Each live pole of our 400 V, 32 A cable socket has a nickel-plated brass sleeve whose two tines grip a 6 mm plug pin. Warm brass slowly loses its spring, so we need a part that presses the tines together.

Measured from the sleeve's mouth, it sits in a groove that runs from 2 to 6.2 mm back and is 0.2 mm deep. With no pin in, the groove's floor measures 7.3 mm across the tines' crowns, which lie midway between the slits. A pin spreads it by about 0.1 mm a side. Aim for 15 N inward on each tine with the pin in.

The part goes on from the front, over a nose 7.7 mm across the crowns. The chamber round it is 9.2 mm in diameter, but the sleeve, with the part on it, first passes through an 8.6 mm hole in the housing's floor. Expect damp air and contacts up to 50 K above it. We need 300,000 a year, three to a connector.

A steady 15 N on two opposite crowns suits an open spring band. At 300,000 a year it is cropped from 301 stainless spring strip and wrapped on a multi-slide, with no welding. The steel resists damp and keeps its force at temperatures where the brass relaxes.

The strip is 4 mm wide, to lie in the 4.2 mm groove, and 0.4 mm thick. The band's back then stands 4.2 mm from the sleeve's axis and clears the 8.6 mm hole by 0.1 mm, so the strip can be no thicker. Bending is greatest at the band's back: 15 × 3.85 = 58 N mm, and 58 / (4 × 0.4² / 6) = 540 MPa, which is moderate for hard-rolled 301.

The arc covers 214 degrees, so each arm passes its crown by 17 degrees. With a 0.6 mm straight at each end, the opening is 6.6 mm, less than the 7.3 mm across the crowns, and the band cannot slip off sideways.

The 7.3 mm inside diameter is the fitted size. The pin's 0.1 mm alone would give 4 × 190,000 × 0.0213 × 0.1 / (π × 3.85³) = 9 N, so the band is wrapped slightly tighter.

The part in build123d (millimetres):

```python
"""Phase band, round its arc's centre, which sits 0.15 mm off the sleeve's axis toward the band's back (+x). z = 0 is its rear edge, about 6.1 mm behind the sleeve's mouth; +z points to the mouth."""

from build123d import *

PHASE_PIN = 6
EARTH_PIN = 8
NOSE = {PHASE_PIN: 28.5, EARTH_PIN: 34.5}  # the earth makes first and breaks last
TINE_T = 1
CLOSED = 0.18
SLIT_END = 6
BAND_T, BAND_W, BAND_AT, BAND_SUNK, BAND_ANGLE, BAND_LEG = 0.4, 4, 2, 0.2, 214, 0.6
BAND_SHIFT = {pin: CLOSED * (1 - (BAND_AT + BAND_W / 2) / (nose - SLIT_END)) for pin, nose in NOSE.items()}
BAND_R = {pin: pin / 2 + TINE_T - BAND_SUNK - BAND_SHIFT[pin] for pin in NOSE}
pin = PHASE_PIN

r, half = BAND_R[pin] + BAND_T / 2, BAND_ANGLE / 2
with BuildPart() as clip:
    with BuildSketch():
        with BuildLine():
            bow = CenterArc((0, 0), r, -half, BAND_ANGLE)
            mirror(PolarLine(bow @ 1, BAND_LEG, half + 90), Plane.XZ)
        trace(line_width=BAND_T)
    extrude(amount=BAND_W, dir=(0, 0, 1))

result = clip.part
```
